- A removable oil store that also seals the underside of a turbo pump. A user's technician changes it from below, through a 34 mm hole in the tray the pump stands on.
- Heights are from the pump's foot, which rests on the tray.
- Pump housing: bore 30 up to a stop face at 10, then M24 x 1.5 upward.
- Bearing retainer: in the same thread, underside at 35. It must stay in place when the store comes out.
- Oil is held in four felt pads, 13.3 across and 3 thick. The top pad must lie from 31 to 34, where it wets a spinning nut. The nut hangs down the pads' centre to 26.5 and is 4.6 across at its tip.
- Seal: O-ring 26.5 x 2, squeezed 20 to 28%.
- Air outside, low vacuum inside; the pump is up to 60 °C.
- 1,500 a year, one in each pump.

The wick must come out for fresh oil without disturbing the bearing, so it gets a plug of its own, turned from 6061-T6.

- **Well:** 13 mm across, so the 13.3 mm pads hold themselves in. Its floor at 22 puts the top of four pads at 34, and clears the spinning nut by 4.5 mm.
- **Top:** it ends at 34.5, which leaves 0.5 mm under the bearing retainer.
- **Head:** 29.9 mm across, it screws up to the stop face at 10. That fixes the wick's height on every pump. Outside air presses it the same way with 0.101 × π × 15² = 71 N.
- **Seal:** the groove leaves 1.55 mm for a 2 mm cord, a squeeze of 22%.
- **Underside:** it stays 0.5 mm inside the foot, so the pump stands flat. Two 3 mm pin holes take a spanner without adding height.
- **Thread relief:** 3 mm long, it lets the head seat fully.

The part in OpenSCAD (millimetres):

```openscad
// Oil cartridge.

$fn = 96;
eps = 0.01;

RETAINER_Z = 35;
WICK_Z = 22;
CAP_OUTSIDE = [[14.95, 0.5], [14.95, 9.5], [14.5, 10], [12, 10], [12, 22], [10.5, 23.5], [10.5, RETAINER_Z - 0.5]];
CAP_GLAND = [13.45, 3.5, 6.2];  // root radius, from z, to z
CAP_RELIEF = [10.8, 10, 13];
WICK_D = 13;
CAP_PINS = [for (x = [-8.5, 8.5]) [x, 0, 0.5]];
PIN_HOLE = [3, 1.8];  // diameter and depth, for a pin spanner

top = CAP_OUTSIDE[len(CAP_OUTSIDE) - 1][1];

// Half a section of a groove, (radius, height), to revolve.
module groove(size) {
    translate([size[0], size[1]])
        square([30, size[2] - size[1]]);
}

module cap() {
    difference() {
        rotate_extrude()
            difference() {
                polygon(concat([[0, 0.5]], CAP_OUTSIDE, [[0, top]]));
                groove(CAP_GLAND);
                groove(CAP_RELIEF);
            }

        translate([0, 0, WICK_Z])
            cylinder(d = WICK_D, h = top - WICK_Z + eps);

        for (place = CAP_PINS)
            translate(place - [0, 0, eps])
                cylinder(d = PIN_HOLE[0], h = PIN_HOLE[1] + eps);
    }
}

cap();
```
